- An air-floated platform for microscopes and balances needs its visible top: a plain surface without holes, wiped with alcohol, at 5 to 40 °C.
- **Underneath:** a 1 mm rubber damping sheet on a 6 mm steel plate, both 394 x 494 mm with 3 mm corner radii. The rubber's upper face is the datum. The rubber is glued to the plate, and this part to the rubber. The top surface must be stiff in its plane, so that the rubber shears when the plate bends.
- **Below:** the fixed base's rim, 398 x 498 mm, lies 16 mm under the datum with the air off. Hide the plate's edge and as much of the opening above the rim as possible, but let a 1.5 mm thick spanner pass over the rim even then.
- **Room:** 450 x 600 mm in plan, 8 mm above the datum.
- **Loads:** a 100 kg instrument, 245 N per foot, feet up to 350 x 450 mm apart. People also lift the whole 20 kg platform by this part's edge: 98 N per hand, over 80 mm.
- We build 300 a year.

Backed by rubber and plate over nearly its whole area, the cover does not have to span anything. It has to be a hard, clean skin that is stiff in its plane, and 1 mm of 304 stainless does that. Polished, it has no coating for alcohol or instrument feet to damage.

It is laser cut, folded into a shallow tray and welded at the corners. A drawing die of this size would not pay at 300 a year.

- **Plan, 400 x 500 mm:** this leaves 2 mm between skirt and plate all round. The 1 mm inside bend radius therefore stays clear of the rubber's edge, and the cover lies flat.
- **Skirt, 15 mm overall:** it reaches 14 mm below the rubber's face. That hides the plate and leaves 2 mm above the base's rim for the 1.5 mm spanner.
- **Lifting:** the skirt's middle stands 2.5 mm outside the rubber's edge. One hand bends the sheet there with 6 x (98 / 80) x 2.5 / 1² = 18 MPa, far below yield. But the skirt's lower edge is square as the laser leaves it, and could cut the fingers that lift there. Once the seams are welded, it is therefore deburred all round and both its corners are rounded to a 0.3 mm radius.
- **Corners:** the end skirts lap the side skirts with a 0.2 mm seam, which the weld closes.

CAD program (OpenSCAD, mm):

```openscad
// Top cover, drawn upside down: its visible face lies on z = 0, the rubber's face (the datum) at z = 1, and the skirt points up.

$fn = 96;

BEND_R = 1;
SEAM = 0.2;  // corner seams and their reliefs are drawn as folded, before welding
TOP_W = 400;
TOP_D = 500;
SKIRT = 15;
COVER_T = 1;
EDGE_R = 0.3;  // deburred and rounded for the fingers that lift by the skirt's lower edge
w = TOP_W;
d = TOP_D;
h = SKIRT;
t = COVER_T;

r = BEND_R + t;
straight = h - r;
eps = 0.01;

// Upright section with its two lower corners rounded about the bend centres
module bend_section(across, radius, top) {
    half = across / 2 - r;
    hull() {
        for (x = [-half, half])
            translate([x, r]) circle(radius);
        translate([-half - radius, r]) square([2 * (half + radius), top - r]);
    }
}

// Floor with a skirt bent up along two opposite sides
module folded(across, along, lap) {
    linear_extrude(along - 2 * r, center = true)
        difference() {
            bend_section(across, r, h - t);  // ends short of the rounded edge
            bend_section(across, BEND_R, h + eps);
        }
    // the straight part of the skirt, with its rounded edge, runs on into the corners
    linear_extrude(along - 2 * lap, center = true)
        for (x = [-1, 1])
            translate([x * (across - t) / 2, r])
                hull() {
                    translate([-t / 2, 0]) square([t, straight - EDGE_R]);
                    for (e = [-1, 1])
                        translate([e * (t / 2 - EDGE_R), straight - EDGE_R]) circle(EDGE_R);
                }
}

union() {
    rotate([90, 0, 0]) folded(w, d, t + SEAM);
    rotate([90, 0, 90]) folded(d, w, 0);
}
```
